We need the rear end of a servo motor: it closes the frame, holds the rear bearing and carries the encoder. 6,000 a year.

z = 0 is the frame's rear face, z rearward, angles from x toward y, which is up. Frame: 84 bore with an O-ring recess at its mouth, M5 threads at x ±28.5, y ±44.5, cross section 92 × 100 with 65 mm ribs. A steel bearing sleeve, 48.09 outside, is pressed in from the front and fills z -5.5 to 10. The shaft behind it is 18. Encoder housing: seats at z 12.5, is eight-sided, 82 across the flats that face x and y and 98 across the slanting ones, and centres on a 74 register up to 2.8 deep, with an O-ring recess at its mouth. It takes eight M3 screws at radius 44.5, at 39° and 51° and every 90° on, and a 2 mm dowel at radius 42, 24°.

The bearing brings 233 N radially and 75 N of preload. Sealed to IP65, up to 95 °C.

With thin walls, many pockets and 6,000 a year, this suits pressure die casting in A380. The fits are then turned.

A 5 mm plate covers the frame's end, and an eight-sided boss rises from it to the encoder's seat. The sleeve sits in a 56 mm boss, which leaves 4 mm of wall at its mouth. Round that boss I core a ring-shaped pocket with six ribs, 2.5 wide, which carry the bearing's load outward; the floor behind is 3 mm. The sleeve's bore stops at z 10 and leaves 2.5 mm to take the preload, with a 19 hole for the shaft.

The spigot for the frame and the sleeve's seat are turned in one chucking, so the bearing is true to the stator. The encoder's register is 2.5 high. The M5 heads stand on the plate in reliefs cut through the boss, and small cored holes lighten the corners by the M3 threads.

CAD program (build123d, mm):

```python
"""Rear bracket."""

import math
from build123d import *

PITCH = {3: 0.5, 4: 0.7, 5: 0.8}
CLEARANCE = {3: 3.4, 4: 4.5, 5: 5.5}
DRILL_POINT = 140
DRAFT = 1.5
CORE_DRAFT = 2.5
LEAD_IN = 0.5
REGISTER_PLAY = 0.01
DOWEL_D = 2
DOWEL_DEEP = 5
FLANGE = 100
FRAME_END = 120
FRAME_W = 92
RIB_W = 65
RELIEF_R = 8
TIE_X = 28.5
TIE_Y = 44.5
TIES = [(sx * TIE_X, sy * TIE_Y) for sx in (1, -1) for sy in (1, -1)]
CORE_D = 84
NECK_D = 18
REAR_T, REAR_SPIGOT_H, REAR_WALL, BOLT_RELIEF_R = 5, 4, 3, 5
REAR_BEARING = (20, 42, 12)
REAR_BEARING_AT = 115.5
REAR_BOSS_D, REAR_BOSS_H, REAR_RIBS, REAR_RIB_W = 56, 5.5, 6, 2.5
WAVE_H = 2
SHIM_T = 0.5
WAVE_AT = REAR_BEARING_AT + REAR_BEARING[2]
SLEEVE_OD = 48
SLEEVE_AT = FRAME_END - REAR_BOSS_H
SLEEVE_L = WAVE_AT + WAVE_H + SHIM_T - SLEEVE_AT
BASE_AT = 132.5
OCTAGON_AF, OCTAGON_D = 82, 99
REAR_L = BASE_AT - FRAME_END
REGISTER_D = 74
REGISTER_H = 2.5
REGISTER_WALL = 3
EAR_R = 44.5
EAR_SKEW = 6
EAR_TAP = 8
BASE_DOWEL_R = 42
BASE_DOWEL_ANGLE = 24
EAR_CORES = ((-13.5, 43.3, 4.2), (0, 44, 3.4), (13.5, 43.3, 4.2))  # lightening holes by each corner: angle, radius, diameter


def polar(radius, angle):
    return radius * math.cos(math.radians(angle)), radius * math.sin(math.radians(angle))


COVER_SCREWS = [polar(EAR_R, 45 - EAR_SKEW + 90 * k) for k in range(4)]
BASE_SCREWS = [polar(EAR_R, 45 + EAR_SKEW + 90 * k) for k in range(4)]
BASE_DOWEL = polar(BASE_DOWEL_R, BASE_DOWEL_ANGLE)
BOTTOM = (Align.CENTER, Align.CENTER, Align.MIN)


def lean(height, angle=DRAFT):
    return height * math.tan(math.radians(angle))


def turned(profile):
    """A solid of revolution about z from (radius, z) corners."""
    with BuildPart() as solid:
        with BuildSketch(Plane.XZ):
            with BuildLine():
                Polyline(profile, close=True)
            make_face()
        revolve(axis=Axis.Z)
    return solid.part


def ring(inner_d, outer_d, start, end):
    return turned([(inner_d / 2, start), (outer_d / 2, start), (outer_d / 2, end), (inner_d / 2, end)])


def tap_drill(size, depth):
    """Diameter, and depth to the point, of the drill under a blind thread."""
    d = size - PITCH[size]
    return d, depth + 2 * PITCH[size] + d / 2 / math.tan(math.radians(DRILL_POINT / 2))


def tapped_hole(size, depth):
    """A blind thread that runs from z = 0 toward -z."""
    d, point = tap_drill(size, depth)
    shoulder = depth + 2 * PITCH[size]
    return turned([(0, 0), (size / 2, 0), (size / 2, -depth), (d / 2, -depth), (d / 2, -shoulder), (0, -point)])


def dowel_drill(d, depth):
    """Diameter, and depth to the point, of the drill under a blind reamed hole."""
    pilot_d = round(20 * (d - 0.1)) / 20
    return pilot_d, depth + 0.8 + pilot_d / 2 / math.tan(math.radians(DRILL_POINT / 2))


def dowel_hole(d, depth):
    """A blind reamed hole that runs from z = 0 toward -z."""
    pilot_d, point = dowel_drill(d, depth)
    return turned([(0, 0), (d / 2, 0), (d / 2, -depth), (pilot_d / 2, -depth), (pilot_d / 2, -depth - 0.8), (0, -point)])


def cross_outline(corner):
    """The body's section: four ribs, with reliefs for the mounting bolts between them."""
    with BuildSketch() as outline:
        Rectangle(RIB_W, FLANGE)
        Rectangle(FRAME_W, RIB_W)
        inner = [v for v in outline.vertices() if max(abs(v.X), abs(v.Y)) < RIB_W / 2 + 1]
        outer = [v for v in outline.vertices() if v not in inner]
        fillet(outer, corner)
        fillet([v for v in outline.vertices() if max(abs(v.X), abs(v.Y)) < RIB_W / 2 + 0.1], RELIEF_R)
    return outline.sketch


def octagon_outline():
    with BuildSketch() as outline:
        Rectangle(OCTAGON_AF, OCTAGON_AF)
        Rectangle(OCTAGON_D - 1, OCTAGON_D - 1, rotation=45, mode=Mode.INTERSECT)
        fillet(outline.vertices(), 2)
    return outline.sketch


def spigot(d, root, tip, play=REGISTER_PLAY):
    """Corners of a spigot from its root to its chamfered tip."""
    r, way = (d - play) / 2, math.copysign(LEAD_IN, tip - root)
    return [(r, root), (r, tip - way), (r - LEAD_IN, tip)]


def rear_plate():
    """Plate and eight-sided boss as the die forms them."""
    with BuildPart() as boss:
        extrude(octagon_outline(), amount=REAR_L, taper=DRAFT)
        with Locations([(x, y, REAR_T) for x, y in TIES]):
            Cone(BOLT_RELIEF_R, BOLT_RELIEF_R + lean(REAR_L, CORE_DRAFT), REAR_L, align=BOTTOM, mode=Mode.SUBTRACT)
    with BuildPart() as plate:
        extrude(cross_outline(1.5), amount=REAR_T, taper=DRAFT)
        fillet(plate.edges().group_by(Axis.Z)[-1], 0.8)
        add(boss.part)
    return plate.part


def rear_pockets():
    """The ribbed room round the bearing boss, the dish inside the encoder's register, and the cored corners"""
    mouth, floor = -REAR_BOSS_H - 1, REAR_L - REAR_WALL
    boss, wall, slope = REAR_BOSS_D / 2, CORE_D / 2 - REAR_WALL, lean(floor - mouth, CORE_DRAFT)
    dish, top = REGISTER_D / 2 - REGISTER_WALL, REAR_L + REGISTER_H + 1
    with BuildPart() as pockets:
        add(turned([(boss, mouth), (wall, mouth), (wall - slope, floor), (boss + slope, floor)]))
        fillet(pockets.edges().group_by(Axis.Z)[-1], 1.5)
        with BuildSketch(Plane.XY.offset(floor)):
            with PolarLocations((boss + wall) / 2, REAR_RIBS):
                Rectangle(wall - boss + 4, REAR_RIB_W + 2 * lean(floor, CORE_DRAFT))
        extrude(amount=-floor, taper=CORE_DRAFT, mode=Mode.SUBTRACT)
        add(turned([(0, REAR_L), (dish, REAR_L), (dish + lean(top - REAR_L, 10), top), (0, top)]))
        for angle, radius, d in EAR_CORES:
            with Locations((0, 0, REAR_WALL)):
                with PolarLocations(radius, 4, start_angle=45 + angle):
                    Cone(d / 2 - lean(REAR_L - REAR_WALL, CORE_DRAFT), d / 2 + lean(1, CORE_DRAFT), REAR_L + 1 - REAR_WALL, align=BOTTOM)
    return pockets.part


def rear_bore():
    seat, floor = SLEEVE_OD / 2, SLEEVE_L - REAR_BOSS_H
    return [(seat + LEAD_IN, -REAR_BOSS_H), (seat, LEAD_IN - REAR_BOSS_H), (seat, floor), (NECK_D / 2 + 0.5, floor), (NECK_D / 2 + 0.5, REAR_L)]


top = REAR_L + REGISTER_H
with BuildPart() as bracket:
    add(rear_plate())
    add(turned([(0, 0), *spigot(CORE_D, 0, -REAR_SPIGOT_H), (0, -REAR_SPIGOT_H)]))
    add(turned([(0, REAR_L), *spigot(REGISTER_D, REAR_L, top), (0, top)]))
    add(ring(0, REAR_BOSS_D + 2, -REAR_BOSS_H, 0))
    add(rear_pockets(), mode=Mode.SUBTRACT)
    add(turned([(0, -REAR_BOSS_H), *rear_bore(), (0, REAR_L)]), mode=Mode.SUBTRACT)
    with Locations(TIES):
        Hole(CLEARANCE[5] / 2)
    with Locations([(x, y, REAR_L) for x, y in COVER_SCREWS + BASE_SCREWS]):
        add(tapped_hole(3, EAR_TAP), mode=Mode.SUBTRACT)
    with Locations((*BASE_DOWEL, REAR_L)):
        add(dowel_hole(DOWEL_D, DOWEL_DEEP), mode=Mode.SUBTRACT)

result = bracket.part
```
